A lifting linkage folds at a knee between two links. This is one of the links at the front, where left and right must also move together.

Datum: the first pin's axis. The second is parallel to it, 90 mm away.
- Both pins are 20 mm and run in PTFE-lined bushes of 23 mm outside diameter.
- At the first pin the link enters a slot 21 mm wide.
- At the second it straddles the next link's end, which is 20 mm wide with an 18 mm radius. Bars on both sides limit the width there to 44.6 mm.
- An equal link folds against it to an angle of 68 degrees between the two.
- A tube of 35 mm outside diameter joins it rigidly to its partner on the robot's other side. Its place along the link is free.
- Load: 8 kN along the link, 170 Nm through the tube.
- 4,000 a year.

A tongue at one end, a fork at the other and a boss between them would mean much milling from solid. At 4,000 a year the link is investment cast in steel, which also welds to the tube. Only the bores are machined.

The tongue is 20 mm wide. The fork is 44 mm over its ears, with a 21 mm slot. Both eyes are 36 mm across, which leaves 6.5 mm round the bush seats. On a 20 mm long bush, 8 kN presses with 20 MPa.

The tube's boss is 46 mm across and 40 mm wide, centred 48 mm from the tongue's pin. It ends 1 mm short of the neighbour's eye in the fork. When two links fold to 68 degrees, their bosses and the flat gate pads on them still clear by more than 2.5 mm. The seat is bored to 35.3 mm, so the tube slides in for welding. The two eyes are reamed after that, in line with the partner's.

CAD program (CadQuery, mm):

```python
"""Front link."""

import cadquery as cq

LINK_L = 90
EYE_R = 18
TONGUE_W = 20
FORK_GAP = 21
FORK_W = 44
BUSH_D = 23
TUBE_AT = 48
TUBE_BOSS = (46, 40)
TUBE_SEAT = 35.3

PINS = [(0, 0), (LINK_L, 0)]


def link_casting():
    """A tongue at the origin, a fork at the other end; the pins lie along z."""
    tongue, fork = TONGUE_W / 2, FORK_W / 2
    plan = (
        cq.Workplane("XY")
        .box(LINK_L, 26, FORK_W)
        .translate((LINK_L / 2, 0, 0))
        .union(cq.Workplane("XY").pushPoints(PINS).cylinder(FORK_W, EYE_R))
        .edges("|Z")
        .filter(lambda e: abs(e.Center().y) > 12)
        .fillet(8)
    )
    side = (
        cq.Workplane("XZ")
        .workplane(offset=-30)
        .polyline([(-40, -tongue), (36, -tongue), (60, -fork), (130, -fork), (130, fork), (60, fork), (36, tongue), (-40, tongue)])
        .close()
        .extrude(60)
        .edges("|Y")
        .fillet(6)
    )
    gap = cq.Workplane("XY").box(80, 60, FORK_GAP).edges("|Y").fillet(3).translate((LINK_L + 15, 0, 0))
    return plan.intersect(side).cut(gap)


def front_link_casting():
    d, width = TUBE_BOSS
    boss = cq.Workplane("XY").cylinder(width, d / 2).translate((TUBE_AT, 0, 0))
    pad = cq.Workplane("XY").box(20, d / 2, 20).translate((TUBE_AT, d / 4, 0))  # gate pad
    return link_casting().union(boss).union(pad)


def make_front_link():
    seat = cq.Workplane("XY").cylinder(2 * FORK_W, TUBE_SEAT / 2).translate((TUBE_AT, 0, 0))
    bushes = cq.Workplane("XY").pushPoints(PINS).cylinder(2 * FORK_W, BUSH_D / 2)
    return front_link_casting().cut(seat).cut(bushes)


result = make_front_link()
```
